On the left of a powder hopper's stand, a rail must tie the front post to the rear post and carry the blower's fuel tank. We build 30 stands a year.

The posts are 40 mm square tube, with 445 mm clear between them. The tank holds 2 litres and weighs about 2 kg full. It hangs on the rail's inner side by two ears that rest on top. Their M8 holes are 130 mm apart, centred 307 mm behind the front post's rear face, and 15 mm out from the tank's body. The ears reach 28 mm out from the body.

Above the rail, the posts carry about 200 kg of hopper and powder, which sways when the machine brakes. Citric acid dust settles on everything, and the stand is hosed down. The engine shakes the tank, so its bolts must stay tight.

A straight rail between two square posts is a length of sawn tube. I take 30 × 30 × 2 mm in stainless 304, which stands the acid dust without paint, cut square to 445 mm and welded to both posts. A closed section suits a brace that is bent both ways as the hopper sways.

The 30 mm width follows from the tank: with its body against the inner side, the ear holes fall on the rail's centreline, and the ears lie flat on top.

The bolts are at 242 and 372 mm from the front end. A tight bolt would squeeze a 2 mm tube flat and then work loose. The upper wall therefore has 9 mm holes for the bolts, and the lower wall is opened to 14 mm. A sleeve goes in from below and bears on the upper wall, so the bolt clamps solid metal.

The model, in build123d:

```python
"""Tank stay. Z runs backwards from the front post's rear face, and Y points down."""

import math
from build123d import *

HANDS = (1, -1)  # rear ear, front ear
HIGH = (Align.CENTER, Align.CENTER, Align.MAX)
CLEAR = {6: 6.6, 8: 9, 10: 11, 12: 13.5, 16: 17.5}  # ISO 273 medium
BOLT_SLEEVE_HOLE = 14
POST = (40, 40, 2, 4)
POST_Y = (233, 718)
STAY = (30, 30, 2, 3)
TANK_Y = 560
TANK_EARS = 130


def box_tube(section, length, mitres=(0, 0)):
    """Rectangular tube along Z from 0; a mitre moves that end by its tangent times x."""
    width, height, wall, r = section
    with BuildSketch(Plane.XY.offset(-width)) as ring:
        RectangleRounded(width, height, r)
        RectangleRounded(width - 2 * wall, height - 2 * wall, max(r - wall, 0.5), mode=Mode.SUBTRACT)
    extrude(ring.sketch, amount=length + 2 * width)
    for z, mitre, keep in zip((0, length), mitres, (Keep.TOP, Keep.BOTTOM)):
        split(bisect_by=Plane((0, 0, z), z_dir=(-math.tan(math.radians(mitre)), 0, 1)), keep=keep)


SIDE_STAY_L = POST_Y[1] - POST_Y[0] - POST[1]
TANK_BOLT_Y = [TANK_Y + k * TANK_EARS / 2 for k in HANDS]

with BuildPart() as stay:
    box_tube(STAY, SIDE_STAY_L)
    with Locations(*[Location((0, 0, y - POST_Y[0] - POST[1] / 2), (90, 0, 0)) for y in TANK_BOLT_Y]):
        Hole(CLEAR[8] / 2, STAY[1])
        Cylinder(BOLT_SLEEVE_HOLE / 2, STAY[1], align=HIGH, mode=Mode.SUBTRACT)

result = stay.part
```
